Forty a year, two per figure: the piece that hangs an elbow's drive below the upper arm. Measure from the elbow's axis and the arm's centre line.

The upper arm ends 43 mm above the axis in a round flange, 54 mm across, with four M4 threads on a 45 mm circle. The drive is a cylinder 54 across and 48 long, lying on the elbow's axis and centred on the arm. Its rear face, 24 mm outward, has a pilot 19.97 across and 2 high, and four M4 threads on a 44 mm circle. Both patterns start at 45°.

On the same axis, from outside, a bearing pin with a spigot 19.98 across and 5 long is glued in. A forearm cheek swings past 33 mm outward; nothing may touch it.

The drive peaks at 20 N m. Crosswise, the loaded forearm bends the piece with 6 N m. One design must serve both arms. Indoors.

The two faces stand at right angles, so I saw the piece from aluminium angle with 8 mm legs instead of milling it from a block. Crosswise, 6 N m on a leg 54 x 8, less two counterbores (405 mm³), gives 15 MPa. The drive's 20 N m acts in this leg's plane and gives less there, but it twists the other leg between corner and flange: 20,000 / (0.3 x 54 x 8²) = 19.3 MPa of shear. The 6 N m bend that leg too, with 6,000 / 576 = 10.4 MPa. Together that is equivalent to √(10.4² + 3 x 19.3²) = 35 MPa in tension, the piece's highest stress, and 6061-T6 yields only at about 240 MPa.

One 20 mm bore does two jobs. The drive's pilot enters 2 mm from inside and the pin's spigot 5 mm from outside, which leaves 1 mm between them in the 8 mm wall. Drive and bearing then share one axis from one cut.

The outer face lies at 32 mm, 1 mm from the swinging cheek, so the drive's screw heads sit in counterbores 4.5 deep. The other leg has plain holes for the flange's screws and a 20 mm opening in the middle. Both legs end in a radius of 27, flush with drive and flange. The piece is symmetrical front to back, so it fits either arm.

CAD program (CadQuery, mm):

```python
"""Elbow bracket. The origin is the outer corner, at mid-width; x points down and z inward.
The elbow's axis lies at x = 43, the arm's centre line at z = 32."""

import cadquery as cq

CLEAR = 4.5  # M4
LEAD_IN = 0.5

BRACKET_T = 8
ARM_SERVO_L = 48
ARM_SERVO_BOLTS = 44
REAR_PILOT = 20
ELBOW_SEAT = 43
SUNK = 4.5  # counterbores for M4

ELBOW_B, TUBE_BOLTS = ARM_SERVO_L / 2 + BRACKET_T, 45
width = 54
r = width / 2

leg_a = (
    cq.Workplane("XY")
    .moveTo(0, -r)
    .lineTo(ELBOW_SEAT, -r)
    .threePointArc((ELBOW_SEAT + r, 0), (ELBOW_SEAT, r))
    .lineTo(0, r)
    .close()
    .extrude(BRACKET_T)
)
leg_b = (
    cq.Workplane("YZ")
    .moveTo(-r, 0)
    .lineTo(-r, ELBOW_B)
    .threePointArc((0, ELBOW_B + r), (r, ELBOW_B))
    .lineTo(r, 0)
    .close()
    .extrude(BRACKET_T)
)
bracket = leg_a.union(leg_b)

# Elbow seat, with its lead-in on the inner face
seat = (ELBOW_SEAT, 0, BRACKET_T)
bracket = (
    bracket.copyWorkplane(cq.Workplane("XY", origin=seat))
    .hole(REAR_PILOT, BRACKET_T)
    .edges(cq.selectors.NearestToPointSelector(seat))
    .chamfer(LEAD_IN)
)

# Servo bolts, sunk into the outer face
outer_face = cq.Plane(origin=(ELBOW_SEAT, 0, 0), xDir=(1, 0, 0), normal=(0, 0, -1))
bracket = (
    bracket.copyWorkplane(cq.Workplane(outer_face))
    .polarArray(ARM_SERVO_BOLTS / 2, 45, 360, 4)
    .cboreHole(CLEAR, 8, SUNK, BRACKET_T)
)

# Tube bore and bolts
tube_face = cq.Workplane("YZ", origin=(BRACKET_T, 0, ELBOW_B))
bracket = bracket.copyWorkplane(tube_face).hole(20, BRACKET_T)
bracket = (
    bracket.copyWorkplane(tube_face)
    .polarArray(TUBE_BOLTS / 2, 45, 360, 4)
    .hole(CLEAR, BRACKET_T)
)

result = bracket
```
